This shaft turns the cast epoxy rotor of a 12 kV switch from the drive in front of it.

Positions are along its axis from the front face of the drive's wall, positive toward the switch.

- Rotor: resin is cast round the shaft from 26.5 mm on, with a 30 mm outside diameter at first. Its nearest live copper begins at 179 mm; keep at least 60 mm of resin before it.
- Drive wheel: hexagon hole of 19.1 mm across flats, from -15 to 0. On every second switch a hub takes its place, and the hole starts at -25.
- Front bearing: 18.05 mm bush, from -58 to -52.
- Position indicator: 18 mm bore, from -78 to -66, held by a 4 mm cross pin at -72. It must show the rotor's true angle.
- Torque up to 55 N m in both directions, with a jolt at each end of a 60° throw.
- Indoors, dry; 400 a year.

Torque enters at the wheel and leaves into resin, and neither joint may slip. A hexagon does both jobs without keys or knurls, so the part starts as C45 hexagon bar, 19 mm across flats.

The hexagon runs from -15 to 103 mm. That fills the wheel's hole, or 15 mm of the hub's, leaves 76.5 mm gripped in the resin, and stops 76 mm short of live copper. Across its corners it measures 22 mm, so about 4 mm of resin covers it under the 30 mm diameter. At 55 N m it sees 5.3 x 55,000 / 19³ = 42 MPa, low enough for repeated jolts.

Forward of the wheel only the indicator is driven, so the bar is turned down to 18 mm as far as -78. This journal runs in the bush and carries the indicator. A 4 mm hole drilled through it at -72 ties the indicator to the same piece of steel as the rotor.

The model, in build123d:

```python
"""Rotor shaft."""

from build123d import *

def about(size, middle=0):
    return middle - size / 2, middle + size / 2


MV_DEEP = 750
MV_FRONT = -MV_DEEP / 2
MV_WALL_T = 3
SWITCH_Y = 20
DRIVE_BACK = MV_FRONT - MV_WALL_T  # the drive's y is counted from here
GEARS_Y = (-15, -1)
HOOD_DEPTH = 84
SHAFT_HEX = 19
ROTOR_JOURNAL = 18
ROTOR_END = 6 - HOOD_DEPTH
FLAG_PIN_Y = -72
CUT = Mode.SUBTRACT


def push(sketch, axis, span, mode=Mode.ADD, at=Location()):
    """Extrudes a sketch over a span."""
    plane = {"X": Plane.YZ.offset(min(span)), "Y": Plane.XZ.offset(-max(span)), "Z": Plane.XY.offset(min(span))}[axis]
    plane = Plane(at * plane.location)
    extrude(plane * sketch, amount=abs(span[1] - span[0]), dir=plane.z_dir, mode=mode)


def rod(d, axis, span, spots=((0, 0),), mode=Mode.ADD):
    with BuildSketch() as sketch:
        with Locations(*spots):
            Circle(d / 2)
    push(sketch.sketch, axis, span, mode)


def drill(d, axis, span, spots=((0, 0),)):
    rod(d, axis, span, spots, CUT)


def hexagon(flats, axis, span, mode=Mode.ADD, turn=0):
    with BuildSketch() as sketch:
        RegularPolygon(flats / 2, 6, major_radius=False, rotation=turn)
    push(sketch.sketch, axis, span, mode)


with BuildPart() as p:
    hexagon(SHAFT_HEX, "Y", (GEARS_Y[0], SWITCH_Y - 295 - DRIVE_BACK))
    rod(ROTOR_JOURNAL, "Y", (ROTOR_END, GEARS_Y[0]))
    drill(4, "Z", about(ROTOR_JOURNAL), [(0, FLAG_PIN_Y)])

result = p.part
```
